Design the sun gear that drives the second of three planetary stages in a mower's wheel drive.

- It is fixed in the centre of a steel carrier plate, 4 mm thick, whose hole is cut to suit it. Datum: the plate's front face.
- It drives three steel planets: 18 teeth, module 0.7, 20°, shift −0.3, centres on a 10.5 mm radius, lying 0.7 to 6.7 in front of the datum.
- The planets roll in a 48-tooth ring, and the stage must give 5:1.
- A loose ring with a 12 mm hole, 0.5 thick, lies against the plate; the sun passes through it.
- The plate has no bearing. It floats, and can slide forward until ring and planets are pressed against the next carrier.
- The next carrier turns slower, 6.9 in front, and must not be touched.
- Peak torque 0.97 N·m, 77 N per planet; 695 rpm, both directions, in grease.
- Yearly need: 1,500.

5:1 with a 48-tooth ring means 12 teeth. That few would be undercut at the root, so they are shifted by +0.3, which the planets' −0.3 balances at the same centre distance.

At 77 N the contact stress is about 780 MPa, too much for soft steel over years, so the gear is 16MnCr5 with a hardened case.

The teeth are hobbed through the whole 10.3 mm, with no shoulder for the hob to run into. The rear 4 mm is turned down from 10.2 to 9 mm, and those shortened teeth are the spline that is pressed into the plate. The step between the two diameters stops the sun on the plate's face. The front 6.3 mm meets all but the last 0.4 mm of the planets and ends 0.6 short of the next carrier. At 10.2 over the tips it passes the 12 mm ring with 0.9 to spare all round.

The 0.6 in front is there because the plate floats. It can slide 6.9 − 6 − 0.5 = 0.4 forward before planets and ring stop it, which leaves 0.2 clear. With only 0.3 in front, the sun would be 0.1 too long and rub on the next carrier. The shorter front costs a little contact: the teeth meet 5.6 mm of the planets instead of 5.9, and the contact stress is about 780 MPa instead of 760, which the hardened case still carries.

The part in CadQuery (millimetres):

```python
"""Middle sun. Origin at the centre of its front end; z runs back to the plate, whose front face is at z = 6.3."""

import math
import cadquery as cq

EDGE = 0.3  # broken edges
BALL_W = 7
BALL_AT = 36.8
SHOULDER_AT = BALL_AT + BALL_W
SHOULDER_L = 0.5
MODULE = 0.7
PRESSURE_ANGLE = 20
SUN_TEETH = 12
SHIFT = 0.3  # plus on the suns, minus on planets and ring
CUT_BACKLASH = 0.03
ROOT_R = 0.25
FACE = {1: 6, 2: 6, 3: 14}
CARRIER_T = {1: 4, 2: 4, 3: 8}
END_PLAY = 0.2  # on each side of a planet
THRUST_T = 0.5
SUN_GAP = 0.6  # between a sun and the carrier in front of it, which the end play can bring 0.4 nearer
SPLINE_D = 9  # the sun's teeth, turned down, are its spline in the carrier
STAGE_L = {stage: CARRIER_T[stage] + FACE[stage] + 2 * END_PLAY + THRUST_T for stage in FACE}
CARRIER_AT = {3: SHOULDER_AT + SHOULDER_L}
CARRIER_AT[2] = CARRIER_AT[3] + STAGE_L[3]
CARRIER_AT[1] = CARRIER_AT[2] + STAGE_L[2]
SUN_AT = {stage: CARRIER_AT[stage] + CARRIER_T[stage] + SUN_GAP for stage in FACE}
SUN_FACE = {stage: CARRIER_AT[stage - 1] - SUN_AT[stage] for stage in (2, 3)}


def polar(radius, angle):
    return radius * math.cos(math.radians(angle)), radius * math.sin(math.radians(angle))


def tip_d(teeth, shift):
    return MODULE * (teeth + 2 + 2 * shift)


def root_d(teeth, shift):
    return MODULE * (teeth - 2.5 + 2 * shift)


def half_tooth(teeth, shift, backlash, radius):
    """Half the angle that an involute tooth takes at a radius, in degrees; below the base circle the flank is radial."""
    alpha, pitch_r = math.radians(PRESSURE_ANGLE), MODULE * teeth / 2
    thickness = MODULE * (math.pi / 2 + 2 * shift * math.tan(alpha)) - backlash
    roll = math.acos(min(pitch_r * math.cos(alpha) / radius, 1))
    return math.degrees(thickness / (2 * pitch_r) + math.tan(alpha) - alpha - math.tan(roll) + roll)


def gear_outline(teeth, shift, backlash):
    """An involute spur gear with a tooth on +x, its roots still sharp."""
    outer, inner = tip_d(teeth, shift) / 2, root_d(teeth, shift) / 2
    foot = MODULE * teeth / 2 * math.cos(math.radians(PRESSURE_ANGLE))
    middle_r = (foot + outer) / 2
    gap, half, tip = (half_tooth(teeth, shift, backlash, r) for r in (foot, middle_r, outer))
    step = 360 / teeth
    outline = cq.Workplane("XY").moveTo(*polar(inner, -gap))
    for middle in (k * step for k in range(teeth)):
        outline = (
            outline.lineTo(*polar(foot, middle - gap))
            .threePointArc(polar(middle_r, middle - half), polar(outer, middle - tip))
            .threePointArc(polar(outer, middle), polar(outer, middle + tip))
            .threePointArc(polar(middle_r, middle + half), polar(foot, middle + gap))
            .lineTo(*polar(inner, middle + gap))
            .threePointArc(polar(inner, middle + step / 2), polar(inner, middle + step - gap))
        )
    return outline.close()


face = SUN_FACE[2]

end = face + CARRIER_T[1]
blank = (
    cq.Workplane("XY")
    .circle(tip_d(SUN_TEETH, SHIFT) / 2)
    .extrude(face)
    .faces("<Z")
    .edges()
    .chamfer(EDGE)
    .faces(">Z")
    .workplane()
    .circle(SPLINE_D / 2)
    .extrude(end - face)
    .faces(">Z")
    .edges()
    .chamfer(EDGE)
)
teeth = (
    gear_outline(SUN_TEETH, SHIFT, CUT_BACKLASH)
    .extrude(end)
    .edges("|Z")
    .filter(lambda e: math.hypot(e.Center().x, e.Center().y) < root_d(SUN_TEETH, SHIFT) / 2 + 0.01)
    .fillet(ROOT_R)
)

result = blank.intersect(teeth, clean=True)
```
